Bottom of a 280 mm granulator bowl for food and pharma powders; 30 a year.

- Datum: top of the pedestal that carries it, a flat ring from 130 to 197 mm in diameter. A foot ring, 200 to 218 mm, joins the underside.
- A fixed seal nose, 63.7 mm in diameter, comes up through the centre and ends 12 mm above the datum, flush with the floor. Its O-ring, 2 mm cord on a 60.7 mm root, sits 7 mm above the datum and seals against the floor. The bowl is lowered over it.
- The impeller, 278 mm across, turns 0.5 mm above the floor. Its tips are rounded 11.9 mm below.
- The wall above has a 280 mm bore and a 285.3 mm outside.
- A horizontal outlet, 50 mm in bore, has its axis 36.5 mm above the datum and runs on through a steel pad on the bowl's outside. All wash water must leave there.
- Load: 4 kg of powder and 20 mbar.

An impeller gap of 0.5 mm needs a floor that is flat after all welding. So I turn it from a slice of 316L bar with stock inside and on its seat, and finish both once wall, foot and the outlet's pad are welded on.

- **Thickness:** 12 mm, from the pedestal to the top of the seal nose.
- **Centre bore:** 64 mm, which leaves 1.65 mm for the 2 mm cord. Its lower mouth opens to 65.6 mm, wider than the free O-ring at 64.7 mm, so the ring isn't cut as the bowl comes down.
- **Corner:** 12 mm radius inside. The blade tips follow it 0.5 to 1.1 mm away, and no powder stays in a sharp corner.
- **Rim:** it rises to 24 mm, where the corner ends. The weld to the wall is then a plain butt joint on the cylinder.
- **Outlet:** the cut starts 127 mm from the axis, 1 mm before the corner, and lies 0.5 mm under the floor. Water finds no sill.

The part in FreeCAD (millimetres):

```python
"""Bowl floor."""

import math

import FreeCAD as App
import Part
from FreeCAD import Vector

BOWL_R = 140
BOWL_WALL = 2.66
BOWL_OUT = BOWL_R + BOWL_WALL
BOWL_Z, FLOOR_T, CORNER_R = 850, 12, 12
FLOOR_Z = BOWL_Z + FLOOR_T
WALL_Z = FLOOR_Z + CORNER_R
FOOT_R = 6
CARRIER_NOSE_R = 32
PORT_D = 50
PORT_SUNK = 0.5
PORT_END = BOWL_R - CORNER_R - 1
PORT_Z = FLOOR_Z + PORT_D / 2 - PORT_SUNK
UP = Vector(0, 0, 1)
FRONT = Vector(-1, 0, 0)


def corner(x, z, r):
    """A quarter arc about (x, z), from straight below the centre to its outer side."""
    s = r * math.sqrt(0.5)
    return Part.Arc(Vector(x, 0, z - r), Vector(x + s, 0, z - s), Vector(x + r, 0, z)).toShape()


def turned_floor():
    top = WALL_Z - BOWL_Z
    underside = Part.makePolygon([
        Vector(BOWL_R - CORNER_R, 0, FLOOR_T),
        Vector(CARRIER_NOSE_R, 0, FLOOR_T),
        Vector(CARRIER_NOSE_R, 0, 1.5),
        Vector(CARRIER_NOSE_R + 0.8, 0, 0),
        Vector(BOWL_OUT - FOOT_R, 0, 0),
    ])
    rim = Part.makePolygon([
        Vector(BOWL_OUT, 0, FOOT_R),
        Vector(BOWL_OUT, 0, top),
        Vector(BOWL_R, 0, top),
    ])
    section = Part.Wire(
        underside.Edges
        + [corner(BOWL_OUT - FOOT_R, FOOT_R, FOOT_R)]
        + rim.Edges
        + [corner(BOWL_R - CORNER_R, top, CORNER_R)]
    )
    return Part.Face(section).revolve(Vector(0, 0, 0), UP, 360)


port = Part.makeCylinder(PORT_D / 2, 30, Vector(-PORT_END, 0, PORT_Z - BOWL_Z), FRONT)

result = turned_floor().cut(port)
Part.show(result)
```
